Our hose guide is a frame open to the front, and a 55 mm hose lies in it. Something has to shut the opening, so that the hose stays in when the boom swings.

At the opening, two level pins point at you, one above the other, 170.5 between their centres. Each is 9.5 thick with an M5 thread in its end. A loose plastic sleeve, 28.6 across, turns on each pin and must not slide off the front; the pins stand 0.5 proud of the sleeves.

The hose may push outwards with 100 N. Crews must be able to take the hose out without undoing either of its ends. It is splashed and wiped, and 40 are needed each year.

A flat bar across the two pins shuts the frame and retains both sleeves at once. Two M5 screws hold it, and with them out the hose lifts straight forward.

It is 45 wide and 186 long. That covers each sleeve's end across its full width and 8 beyond the pin's centre, so neither can slip past. Because it bears on the pins, the sleeves keep their 0.5 and turn freely.

The thickness is 4.76. With 100 N in the middle, the bar bends by 100 × 170.5/4 = 4.3 N m, and 45 × 4.76²/6 = 170 mm³ gives 25 MPa.

Laser-cut 304 needs no further work than tumbling, which takes the sharp edge off a part that is handled and lies next to a hose.

The part in CadQuery (millimetres):

```python
"""Hose keeper."""

import cadquery as cq

T5 = 4.76
T10 = 9.53
CLEAR = {4: 4.5, 5: 5.5, 6: 6.6, 8: 9, 10: 11, 12: 13, 16: 18}  # clearance holes; M4 to M10 are ISO 273 medium
LOOP_H = 161
STRAP_W = 45

keeper = (
    cq.Workplane("XY")
    .box(STRAP_W, LOOP_H + 2 * T10 + 6, T5, centered=(True, True, False))
    .edges("|Z")
    .fillet(2)
    .faces(">Z")
    .workplane(origin=(0, 0, T5))
    .rarray(1, LOOP_H + T10, 1, 2)
    .hole(CLEAR[5])
)

result = keeper
```
